- Closes the top of a portal frame and serves as the fixed nut for a vertical M12 × 1.75 screw that sets a blade's height.
- Datum: the screw's axis, midway between two uprights.
- Upright tops: 15 × 38 mm each, centred 32.5 mm left and right. Each has two M6 threads, 12.5 mm before and behind its centre, and a 4 mm dowel in the centre that stands up 4 mm.
- M6 × 16 cap screws with 10 × 6 mm heads. The threads below are 15 mm deep.
- A lock nut, 18 mm across flats, is tightened on the upper face. Another nut of that size stops against the lower face.
- The screw pushes up with as much as 555 N.
- It comes off at every blade change and must return to the same place.
- Dry, dusty workshop; 3,000 a year.

The plate is a beam between the frame screws, 65 mm apart, loaded in the middle: 555 N × 65 mm / 4 = 9.0 N·m. Beside the M12 hole 26 mm of width is left, and at 10 mm thickness that gives 21 MPa. Strength would allow less, but 10 mm also holds 5.7 turns of the adjusting thread, which I tap straight into the 6061.

The outline follows the frame, 80 × 38 mm with 3 mm corners. Four counterbores, 10.5 mm wide and 6.5 mm deep, sink the heads and let the screws reach 12.5 mm into the uprights. From below, two reamed holes of 4.02 mm slip over the dowels, so the plate lifts off by hand and returns to its place. They are blind, which leaves the upper face closed over them. It is milled from sawn bar, and both dowel holes are reamed in one clamping so that their spacing holds.

The model, in build123d:

```python
"""Top plate."""

from math import radians, tan
from build123d import *

TIGHT = 0.01
FRAME_W = 80
FRAME_D = 38
PLATE_T = 10
CORNER_R = 3
UPRIGHT_T = 15
INNER_X = FRAME_W / 2 - UPRIGHT_T
SCREW_X, SCREW_Y = INNER_X + UPRIGHT_T / 2, 12.5
FRAME_SCREWS = [(x, y) for x in (-SCREW_X, SCREW_X) for y in (-SCREW_Y, SCREW_Y)]
M6_CLEAR = 6.6
CBORE_D = 10.5
CBORE_DEEP = 6.5
DOWEL_D = 4
DOWEL_OUT = 4
DOWEL_CORE = 3.8
UNDER_REAM = 1
DOWEL_HOLE, DOWEL_HOLE_DEEP = DOWEL_D + 2 * TIGHT, DOWEL_OUT + 0.5  # slips over an upright's dowel
DOWELS = [(-SCREW_X, 0), (SCREW_X, 0)]
M12 = 12


def point(d):
    """The length of a 118 degree drill's point."""
    return d / 2 / tan(radians(59))


def turned(*profile):
    """A solid of revolution about Z, from (radius, height) corners."""
    with BuildPart() as part:
        with BuildSketch(Plane.XZ):
            Polygon(*profile, align=None)
        revolve(axis=Axis.Z)
    return part.part


def blind_hole(d, depth, core, under):
    """The room of a tapped or reamed hole, down from z = 0, with the drilled core under it."""
    drilled = depth + under
    return turned((0, 0), (0, -drilled - point(core)), (core / 2, -drilled), (core / 2, -depth), (d / 2, -depth), (d / 2, 0))


with BuildPart() as part:
    with BuildSketch():
        RectangleRounded(FRAME_W, FRAME_D, CORNER_R)
    extrude(amount=PLATE_T)
    Hole(M12 / 2)
    with Locations(Plane.XY.offset(PLATE_T)), Locations(*FRAME_SCREWS):
        CounterBoreHole(M6_CLEAR / 2, CBORE_D / 2, CBORE_DEEP)
    with Locations(-Plane.XY), Locations(*DOWELS):
        add(blind_hole(DOWEL_HOLE, DOWEL_HOLE_DEEP, DOWEL_CORE, UNDER_REAM), mode=Mode.SUBTRACT)

result = part.part
```
